The last turning piece of a robot arm: grippers bolt to it. Distances are from the face of the joint's output bearing, positive toward the tool.

- Bearing: a turning ring 78 mm across with a 28 mm bore, eight M6 threads on a 58 mm circle, and a 6 mm dowel standing out 6 mm at 28 mm radius. The bore centres; the dowel only sets the angle. Round the turning ring lies the fixed one, flush with it, which the flange mustn't touch.
- Housing: ends at 10 mm, 110 mm bore. Its lip seal, for a 95 mm shaft, sits from 2 to 9 mm.
- A cable tube ends in a rubber bush, 23 mm outside and 12 mm long, with its front end at 10 mm. Lines must pass on through a 17 mm hole.
- Tool side: ISO 9409-1-63-4-M6, no further out than 45 mm.
- Load: 62 kg hanging, up to 255 N m of torque. IP54.
- One per arm, 200 arms a year.

Everything here is concentric, so it is turned from bar; the holes and the slot follow on the mill. 7075-T6 holds the M6 threads that customers use again and again, and hard anodising gives the seal a wearing surface.

The seal runs on a 95 mm land. In front of it the flange is 88 mm across, 8 more than the standard's outside, so tools centre in the recess. Its face lies at 38 mm, with a 40 mm recess, four M6 threads and a 6 mm dowel hole on the 63 mm circle.

Eight M6 screws fix it to the bearing from the front, with their heads sunk 26 mm deep. Turned 22.5 degrees from the tool's threads, the 11 mm pockets leave 3.5 mm of wall. At about 14 kN each, friction holds 8 × 14 kN × 0.12 × 29 mm = 390 N m.

A 28 mm pilot centres the flange. The dowel enters a radial slot with 1 mm of travel, so the two don't fight.

The lip seal alone doesn't give IP54: the 17 mm hole is open round the lines and leads through the tube to the joint's electronics, and the screw pockets are open too. So the gripper's designer is asked for a slit sealing grommet in the gripper's 25 mm passage, with holes for the 5 mm cable and the 8 mm air line. It sits at the passage's far end, which leaves the lines that length to twist in. The gripper is set on a bead of sealant outside the screw pockets, which shuts them too: they reach out to 69 mm across, and the gripper's 78 mm head leaves the bead a ring 4 mm wide. A ring of sealant round each of the four M6 threads stops water that creeps in past the gripper's screws. Each change of gripper needs fresh sealant. The gripper has no such grommet yet, and until grommet and sealant are in place, IP54 is missed.

CAD program (build123d, mm):

```python
"""Tool flange. z = 0 is the housing's end and z points into the arm: the bearing's face lies at z = 10, the tool's at z = -28."""

from math import asin, degrees, hypot
from types import SimpleNamespace
from typing import NamedTuple
from build123d import *

PILOT_PLAY = 0.04
GLUE_PLAY = 0.06
LEAD_IN = 0.5
SLOT_TRAVEL = 1  # a dowel that only clocks lies in a slot, which leaves the centring to the pilot or the other dowel
JOINT_TABLE = {  # large, medium, small
    "name": ("Large", "Medium", "Small"),
    "neck_d": (200, 152, 120),
    "barrel_d": (204, 158, 126),
    "nose_d": (176, 136, 110),  # the barrel's bulge, opposite the branch
    "nose_y": (56, 38, 32),
    "neck": (125, 112, 92),  # from here on: heights from the branch's axis
    "step": (70, 62, 52),
    "seam_high": (106, 82, 65),
    "seam_low": (46, 37, 25),
    "top": (174, 130, 108),
    "branch": (123, 105, 84),
    "cap_round": (14, 12, 10),
    "step_round": (7, 6, 5),
    "wall": (7, 6, 6),
    "spigot_d": (180, 136, 106),  # link to link
    "spigot_l": (18, 16, 16),
    "rim": (13, 11, 9),
    "socket_screws": ((24, 6, 20), (20, 5, 16), (12, 5, 12)),  # count, thread, length: enough for friction to carry the arm's moment
    "socket_dowel": ((6, 16), (5, 14), (4, 12)),  # two clock each link and take its torque; their holes are reamed through socket and spigot together, and the pair is marked
    "land_d": (175, 125, 95),  # under the lip seal: hard anodised, and polished to Ra 0.4
    "mouth_d": (192, 140, 110),  # round it
    "seal_w": (8, 7, 7),
    "gear_d": (190, 138, 107),  # crossed-roller output bearing
    "roller_d": (148, 104, 78),
    "roller_w": (25, 16, 14),
    "roller_kn": ((49, 77), (22, 33), (10, 14)),  # dynamic and static: the large one tilts under 3,600 and 5,700 N m, where the loaded arm gives 1,500
    "out_d": (140, 98, 72),
    "pilot_d": (64, 44, 28),
    "gear_face": (14, 12, 10),  # its front, from the neck's face
    "out_pcd": (108, 76, 58),
    "out_screws": ((12, 12, 30), (12, 8, 25), (8, 6, 20)),  # class 12.9, as are the cup's, since friction carries the torque
    "gear_size": (58, 40, 25),  # high-torque strain-wave set with a cup
    "gear_l": (68, 52, 36),
    "spline_w": (35, 26, 18),
    "flex_d": (147, 102, 63),
    "boss": ((111, 10), (74, 8), (48, 5)),  # the cup's: across, thick
    "cup_pcd": (92, 60, 38),
    "cup_screws": ((12, 12, 25), (12, 8, 20), (8, 5, 12)),
    "wave_l": (24, 16, 12),
    "ring": (16, 15, 12),  # the housing's shoulder
    "ring_pcd": (174, 125, 97),
    "ring_screws": ((16, 8, 110), (16, 6, 90), (8, 5, 65)),
    "casing_d": (154, 108, 82),  # motor
    "end_wall": (10, 9, 8),
    "floor_sunk": (2, 3, 2),  # the casing's floor, under its flange's back
    "casing_screws": ((4, 5, 90), (4, 4, 70), (4, 3, 50)),  # they keep the cartridge together
    "shield_t": (5, 3, 14),
    "shield_hub": (5, 5, 0),  # the rear bearing's seat reaches this far toward the rotor, inside the end winding
    "shield_screws": ((4, 4, 12), (4, 3, 10), (4, 3, 20)),
    "stator_d": (140, 96, 70),
    "stator_l": (65, 50, 26),
    "shaft_d": (50, 40, 35),
    "rotor_seat_d": (54, 44, 38),
    "flats": (46, 36, 31),  # across them, at both ends of the rotor shaft
    "circlip": ((45.5, 1.75), (36, 1.75), (31.3, 1.2)),  # DIN 471 on its nose: the groove's root, and the ring's thickness
    "bearing": (("6810", 65, 7), ("6808", 52, 7), ("6707", 44, 5)),  # type, outside, width
    "tube_d": (31, 26, 21),
    "tail_bearing": (("6706", 37, 4), ("6705", 32, 4), ("6704", 27, 4)),  # carries the wire tube in the rotor shaft, and shuts the grease in
    "brake_d": (96, 74, 54),
    "brake_l": (28, 23, 18),
    "brake_watts": (20, 14, 8),
    "brake_torque": (13, 7, 3),  # N m: through the gear it holds the full load, and stays under what the gear bears in a crash
    "brake_pcd": (84, 64, 46),
    "brake_screws": ((3, 4, 30), (3, 3, 25), (3, 3, 20)),
    "post_r": (63, 45, 33.5),  # the boards' standoffs and spacers
    "spacer_d": (24, 14, 10),  # thick, to lead the servo drive's heat into the motor's casing
    "drive_screws": ((3, 4, 60), (3, 4, 55), (3, 3, 50)),
}
TUBE_WALL = 2
WEB_AT = -2
PILOT_L = 3
WINDING = 6
WINDING_GAP = 3
STATOR_LEDGE = 2
TUBE_BUSH = (1, 12)
RETAINER_T = 3
BOARD_T = 1.6
ENCODER_ROOM = 10
DRIVE_ROOM = 12
RING_GAP = 1.5
DOWEL_D = 6


class Size(SimpleNamespace):
    """One column of the joint table, with the stations that follow from it."""

    __hash__ = object.__hash__

    def __init__(self, column, **changed):
        super().__init__(**{key: row[column] for key, row in JOINT_TABLE.items()})
        self.bearing_type, self.bearing_d, self.bearing_w = self.bearing
        self.slope_from, self.slope_to = -round(0.225 * self.neck_d), self.neck_d / 4
        self.slope = degrees(asin((self.seam_high - self.seam_low) / hypot(self.seam_high - self.seam_low, self.slope_to - self.slope_from)))
        self.cup_at = self.gear_face + self.roller_w
        self.gear_back = self.cup_at + self.gear_l
        self.spline_at, self.front_bearing = self.gear_back - self.spline_w, self.gear_back - PILOT_L
        self.wave_back = self.front_bearing - RETAINER_T - 1
        self.seat = self.gear_back + self.end_wall
        self.floor, self.ledge_d = self.seat - self.floor_sunk, self.stator_d - 2 * STATOR_LEDGE
        self.stator_at = self.floor + WINDING_GAP + WINDING
        self.shield_at = self.stator_at + self.stator_l + WINDING + WINDING_GAP
        self.rear_bearing, self.casing_end = self.shield_at - self.shield_hub, self.shield_at + PILOT_L
        self.shield_back = self.casing_end + self.shield_t
        self.brake_back = self.shield_back + self.brake_l
        self.board_at, self.board_d = self.brake_back + ENCODER_ROOM, self.casing_d - 4
        self.shaft_end, self.output_ring_at, self.drive_at = self.board_at - RING_GAP - 2, self.board_at + BOARD_T + RING_GAP, self.board_at + DRIVE_ROOM
        self.stack_d, self.nest_d, self.shoulder_bore = self.gear_d - 2, self.roller_d + 4, self.casing_d + 4
        self.journal_d, self.shaft_bore, self.dowel_r = self.tube_d - 1, self.tube_d + 3, self.out_d / 2 - 8
        self.bush_d = self.tube_d + 2 * TUBE_BUSH[0]
        vars(self).update(changed)
        self.ring_top = self.seat + self.ring


SMALL = Size(2)
TOOL_D, TOOL_L, TOOL_PCD, TOOL_RECESS = 88, 28, 63, (40, 6)  # ISO 9409-1-63-4-M6
PITCH = {3: 0.5, 4: 0.7, 5: 0.8, 6: 1, 8: 1.25, 10: 1.5, 12: 1.75, 16: 2, 20: 2.5}
CLEARANCE = {3: 3.4, 4: 4.5, 5: 5.5, 6: 6.6, 8: 9, 10: 11, 12: 13.5}
CAP_HEAD = {3: 5.5, 4: 7, 5: 8.5, 6: 10, 8: 13, 10: 16, 12: 18}
Z = Vector(0, 0, 1)


class Drilled(NamedTuple):
    at: Vector
    way: Vector
    d: float
    depth: float
    through: bool = True
    pitch: float = 0  # tapped
    reamed: bool = False
    seat: tuple = (0, 0)  # counterbore: across, deep
    sink: float = 0  # countersink, across

    @property
    def core(self):
        return round(self.d - self.pitch + 1e-6, 1)

    @property
    def drill_depth(self):
        return self.depth + (0 if self.through else 3 * self.pitch)


class DowelSlot(NamedTuple):
    """It lies along x, and goes down from its mouth."""

    at: Vector
    dowel_d: float
    depth: float

    @property
    def shape(self):
        with BuildSketch() as sketch:
            SlotCenterToCenter(SLOT_TRAVEL, self.dowel_d + PILOT_PLAY)
        return sketch.sketch


def cut_slot(slot):
    extrude(Pos(slot.at) * slot.shape, slot.depth, dir=-Z, mode=Mode.SUBTRACT)


def clear(points, way, m, depth, seat=0):
    return [Drilled(Vector(p), way, CLEARANCE[m], depth, seat=(CAP_HEAD[m] + 1, seat) if seat else (0, 0)) for p in points]


def tapped(points, way, m, depth, through=True, pitch=None):
    return [Drilled(Vector(p), way, m, depth, through, pitch or PITCH[m]) for p in points]


def plain(points, way, d, depth, through=True, reamed=False):
    return [Drilled(Vector(p), way, d, depth, through, reamed=reamed) for p in points]


def circle(pcd, count, z=0, start=0):
    return [Vector(pcd / 2, 0, z).rotate(Axis.Z, start + k * 360 / count) for k in range(count)]


def drill(holes):
    """Cuts the holes from the part that is being built."""
    tools = []
    for h in holes:
        mouth = Plane(h.at, z_dir=h.way)
        tools.append(Solid.make_cylinder(h.d / 2, h.depth, mouth))
        if h.drill_depth > h.depth:
            tools.append(Solid.make_cylinder(h.core / 2, h.drill_depth, mouth))
        if h.seat[1]:
            tools.append(Solid.make_cylinder(h.seat[0] / 2, h.seat[1], mouth))
        if h.sink:
            tools.append(Solid.make_cone(h.sink / 2, 1, h.sink / 2 - 1, mouth))
    if tools:
        add(tools, mode=Mode.SUBTRACT)


def broken(points):
    """Corners (diameter, z) of a turned section as (radius, z); a third number chamfers that corner."""
    spots, corners = [Vector(p[0] / 2, p[1]) for p in points], []
    for k, p in enumerate(points):
        beside = (spots[k - 1], spots[(k + 1) % len(spots)])
        corners += [spots[k] + (other - spots[k]).normalized() * p[2] for other in beside] if len(p) > 2 else [spots[k]]
    return [(round(c.X, 4), round(c.Y, 4)) for c in corners]


def outline(points, plane=Plane.XY):
    with BuildSketch(plane) as sketch:
        with BuildLine():
            Polyline(*points, close=True)
        make_face()
    return sketch.sketch


def section(points):
    return outline(broken(points), Plane.XZ)


def out_points(j, z):
    return circle(j.out_pcd, j.out_screws[0], z, 180 / j.out_screws[0])


def flange_back(j):
    """From the seal's land round to the seat of the wire tube's bush."""
    end = j.gear_face + PILOT_L
    return [(j.land_d, j.gear_face - 1, 1), (j.out_d, j.gear_face - 1), (j.out_d, j.gear_face), (j.pilot_d - PILOT_PLAY, j.gear_face), (j.pilot_d - PILOT_PLAY, end, LEAD_IN),
            (j.bush_d + GLUE_PLAY, end, LEAD_IN), (j.bush_d + GLUE_PLAY, 0), (j.tube_d - 2 * TUBE_WALL, 0)]


def output_slot(j):
    return DowelSlot(Vector(j.dowel_r, 0, j.gear_face), DOWEL_D, 7)


def tool_flange_section():
    j, (recess, deep) = SMALL, TOOL_RECESS
    return [(recess, -TOOL_L, LEAD_IN), (TOOL_D, -TOOL_L, 1), (TOOL_D, 0), (j.land_d, 0), *flange_back(j), (j.tube_d - 2 * TUBE_WALL, deep - TOOL_L, LEAD_IN), (recess, deep - TOOL_L)]


def tool_flange_holes():
    """The gripper's sealant lies outside the screw pockets, and round each of the four threads."""
    j = SMALL
    return (clear(out_points(j, -TOOL_L), Z, j.out_screws[1], TOOL_L + j.gear_face, seat=TOOL_L + WEB_AT)
            + tapped(circle(TOOL_PCD, 4, -TOOL_L, 45), Z, 6, 14, through=False)
            + plain([(TOOL_PCD / 2, 0, -TOOL_L)], Z, DOWEL_D, 8, through=False, reamed=True))


with BuildPart() as flange:
    revolve(section(tool_flange_section()), Axis.Z)
    drill(tool_flange_holes())
    cut_slot(output_slot(SMALL))

result = flange.part
```
